The protection unit of our breaker needs a printed front: legends for keys and lamps on a flat black case. 3,000 a year, indoors, wiped now and then.

Datum: x from the case's middle, z up from its bottom. The face is 81 mm wide and reaches up to z = 243.

- Ten keys with 5 mm stems: x = −28, −14, 0, 14, 28 at z = 29; x = −28, 14, 28 at z = 44; x = 28 at z = 95 and 116.
- Display, 50 × 19, centred at (−5, 135).
- Test socket, 9 × 9, at (14, 16).
- Two 2.9 mm screws at (±26.5, 16), which hold a clear guard on top of your part.
- Fourteen lamps shine from behind: three beside the display, at x = 25.5 and z = 128, 135 and 142; six at z = 116, 9 mm apart from x = −30.5 to 14.5; five at z = 86, 11.5 mm apart from x = −31 to 15. Dust must not get in at them.
- A reset button, 6 mm across, moves at z = 232.

The breaker's front cover laps the edges of the case's face, 0.5 mm above it. Its window, through which your part is seen, runs from x = −36 to 39 and from z = 3 to 236.5.

Only 0.5 mm is free where the cover laps the front's sides, so the front is a self-adhesive PET film 0.3 mm thick. It is printed flat, then cut with all its openings by one steel-rule die.

The film is 79 mm wide, about 1 mm inside the case's edge on each side, so small errors in sticking it down don't let it overhang and peel. Corners have a 1 mm radius for the same reason. It runs from z = 8 to 222 and stops below the reset button, which moves and needs no legend there.

Keys get 5.4 mm holes, 0.2 mm clear all round. Display and socket get windows 0.4 mm larger than themselves, and the guard's screws 3.4 mm holes. The lamps get no holes: the print is left translucent over each one, so light comes through and dust stays out.

The model, in OpenSCAD:

```openscad
// Trip overlay. Its print is translucent over each lamp.
// Seen from the front, in the breaker's coordinates: the case's middle is at x = -46, its bottom at y = 36.

$fn = 96;

function row(count, pitch, middle = 0) =
    [for (i = [0 : count - 1]) middle + (i - (count - 1) / 2) * pitch];

SIDES = [-1, 1];
TRIP_X = -46;
OVERLAY_T = 0.3;
OVERLAY_SIZE = [79, 214];
OVERLAY_Y = 44;
CORNER_R = 1;
KEY_X = row(5, 14, TRIP_X);
KEYS = concat(
    [for (x = KEY_X) [x, 65]],
    [for (i = [0, 3, 4]) [KEY_X[i], 80]],
    [[KEY_X[4], 131], [KEY_X[4], 152]]
);
KEY_D = 5.4;
DISPLAY_AT = [-51, 171];
DISPLAY_SIZE = [50, 19];
SOCKET_AT = [KEY_X[3], 52];
SOCKET_SIZE = [9.4, 9.4];
GUARD_SCREWS = [for (s = SIDES) [TRIP_X + s * 26.5, 52]];
GUARD_SCREW_D = 3.4;

module outline() {
    translate([TRIP_X, OVERLAY_Y + OVERLAY_SIZE[1] / 2])
        offset(r = CORNER_R)
            offset(delta = -CORNER_R)
                square(OVERLAY_SIZE, center = true);
}

module discs(d, spots) {
    for (p = spots)
        translate(p)
            circle(d = d);
}

module panel_openings() {
    discs(KEY_D, KEYS);
    translate(DISPLAY_AT)
        square(DISPLAY_SIZE + [0.4, 0.4], center = true);
    translate(SOCKET_AT)
        square(SOCKET_SIZE, center = true);
}

// A flat piece on z = 0.
linear_extrude(height = OVERLAY_T)
    difference() {
        outline();
        panel_openings();
        discs(GUARD_SCREW_D, GUARD_SCREWS);
    }
```
